- Lower half of the gearbox that turns a robot vacuum's side brush. It encloses the gears and guides the brush's spindle.
- Datum: the brush's axis; heights are above the floor.
- Output gear: radius 11.3 mm, from 19.2 to 22.6 mm, on an acetal spindle 8.4 mm thick that tapers by 0.5° a side downward. A collar under the gear, 11.4 mm across, reaches down to 18.95 mm and runs on the case's floor.
- Middle gear: 13.5 mm inboard, radius 17.8 mm, from 23 to 25.7 mm; its pinion reaches down to 19.2 mm. It turns on a 2 × 12 mm steel pin whose top is held at 27.5 mm.
- Motor pinion: 33.5 mm inboard, with screw heads reaching 10.5 mm from its axis.
- Lid above, from 26 mm. At both ends a lip on it reaches down to 24.8 mm, 0.15 mm inside the case's wall.
- Robot's bottom cover: up to 17 mm high under the gears, but at most 12 mm between the brush's axis and the middle gear's pin; 13 mm hole for the spindle, from 7.6 to 9.6 mm. A felt ring seals below 9.3 mm.
- Two 2.9 mm screws from below, 20 mm inboard and 22.5 mm to each side.
- Load: 0.12 N·m at the brush when it jams; 170 rpm in use.
- Hair, dust, grease. 120,000 a year.

The spindle needs a bearing, and at 170 rpm its surface moves at only 0.075 m/s. I let it run in the moulding itself and choose PA6, which wears well against acetal. That saves a bush in each of 120,000 cases.

The bore sits in a snout 12.2 mm across that reaches down to 9.3 mm, 0.3 mm into the cover's hole. It tapers by the same 0.5° as the spindle, so the play stays at 0.25 mm along its whole length and the core still draws.

The case is a tub parted at the lid's face. Its 1.6 mm walls follow the gears about 0.6 mm away. The pin is pressed into a blind hole of 1.97 mm, 3.6 mm deep, with bosses above and below the floor. A jam puts 0.12 / 0.011 = 11 N on the pin; about 7 N of it reaches this seat, or 1 MPa. Two ears, 4 mm thick, take the screws.

The part in FreeCAD (millimetres):

```python
"""Side gear case. ."""

import math
import FreeCAD as App
import Part
from FreeCAD import Vector

WALL = 2
THIN = 1.6  # wall and floor
DRAFT = 0.5
PIN_TIGHT = 0.03
LEAD = 0.3  # chamfer at the mouth of a bore
BIG_CLEAR = 3.2
DECK = 28
SIDE_MODULE = 0.5
SIDE_TEETH = (10, 70, 10, 44)
SIDE_PIN_X = -SIDE_MODULE * sum(SIDE_TEETH[2:]) / 2
SIDE_MOTOR_X = SIDE_PIN_X - SIDE_MODULE * sum(SIDE_TEETH[:2]) / 2
SIDE_EAR, SIDE_EAR_Z, SIDE_Z, SIDE_LID_Z, SNOUT_Z, SPINDLE_D = (-20, 22.5), 22, 17.3, DECK - WALL, 9.3, 8.4
SIDE_LOW = (19.2, 22.6)
SIDE_PIN_Z = 15.5
FACE_SCREW = 8.5
GEAR_PIN = 2


def polar(r, degrees, centre=(0, 0), z=0):
    return Vector(centre[0] + r * math.cos(math.radians(degrees)), centre[1] + r * math.sin(math.radians(degrees)), z)


def hull(*circles, inset=0, z=0):
    """A band drawn tight round circles (x, y, r), given anticlockwise."""
    circles = [(x, y, r - inset) for x, y, r in circles]
    pairs = list(zip(circles, circles[1:] + circles[:1]))
    normals = [math.degrees(math.atan2(b[1] - a[1], b[0] - a[0]) - math.acos((a[2] - b[2]) / math.dist(a[:2], b[:2]))) for a, b in pairs]
    edges = []
    for k, (a, b) in enumerate(pairs):
        start = normals[k - 1] % 360
        end = start + (normals[k] - normals[k - 1]) % 360
        circle = Part.Circle(Vector(a[0], a[1], z), Vector(0, 0, 1), a[2])
        edges.append(Part.ArcOfCircle(circle, math.radians(start), math.radians(end)).toShape())
        edges.append(Part.LineSegment(polar(a[2], normals[k], a, z), polar(b[2], normals[k], b, z)).toShape())
    return Part.Wire(edges)


def prism(circles, z0, z1, inset=0, draft=DRAFT):
    """The hull of the circles from z0 to z1; the draft narrows it toward z1."""
    narrow = abs(z1 - z0) * math.tan(math.radians(draft))
    return Part.makeLoft([hull(*circles, inset=inset, z=z0), hull(*circles, inset=inset + narrow, z=z1)], True, True)


def disc(d, centre, z0, z1, draft=DRAFT):
    """A round boss or bore from z0 to z1; the draft narrows it toward z1."""
    height = abs(z1 - z0)
    base, way = Vector(centre[0], centre[1], z0), Vector(0, 0, math.copysign(1, z1 - z0))
    if not draft:
        return Part.makeCylinder(d / 2, height, base, way)
    return Part.makeCone(d / 2, d / 2 - height * math.tan(math.radians(draft)), height, base, way)


def lead_in(d, centre, mouth, way):
    """Chamfers the mouth of a bore that runs from there up (1) or down (-1)."""
    return disc(d + 2 * LEAD, centre, mouth, mouth + way * (LEAD + 0.1), 45)


def side_plan(z0, z1, inset=0):
    big = SIDE_MODULE * SIDE_TEETH[1] / 2 + 2.5
    gears = [(0, 0, SIDE_MODULE * SIDE_TEETH[3] / 2 + 2.6), (SIDE_PIN_X, 0, big)]
    motor = [(SIDE_PIN_X, 0, big - 0.5), (SIDE_MOTOR_X, 0, FACE_SCREW + 4.5)]
    return prism(gears, z0, z1, inset).fuse(prism(motor, z0, z1, inset)).removeSplitter()


def side_ears():
    return [(SIDE_EAR[0], way * SIDE_EAR[1]) for way in (1, -1)]


def side_lugs(z0, z1):
    return [prism([(x, y, 3.3), (x, y * 0.7, 3.3)], z0, z1) for x, y in side_ears()]


floor, pin = SIDE_Z + THIN, (SIDE_PIN_X, 0)
case = side_plan(SIDE_LID_Z, SIDE_Z)
case = case.multiFuse(side_lugs(SIDE_LID_Z, SIDE_EAR_Z)).removeSplitter()
case = case.cut(side_plan(SIDE_LID_Z, floor, THIN))
case = case.fuse(disc(SPINDLE_D + 3.8, (0, 0), SIDE_Z, SNOUT_Z))
case = case.cut(disc(SPINDLE_D + 0.25, (0, 0), floor, SNOUT_Z))
case = case.fuse(disc(5, pin, SIDE_Z, SIDE_PIN_Z - 1.3))
case = case.fuse(disc(4, pin, floor, SIDE_LOW[0] - 0.1, 0)).removeSplitter()
case = case.cut(disc(GEAR_PIN - PIN_TIGHT, pin, SIDE_LOW[0], SIDE_PIN_Z, 0))
case = case.cut(lead_in(SPINDLE_D + 0.25, (0, 0), floor, -1))
for ear in side_ears():
    case = case.cut(disc(BIG_CLEAR, ear, SIDE_EAR_Z, SIDE_LID_Z, 0))

result = case.removeSplitter()
Part.show(result)
```
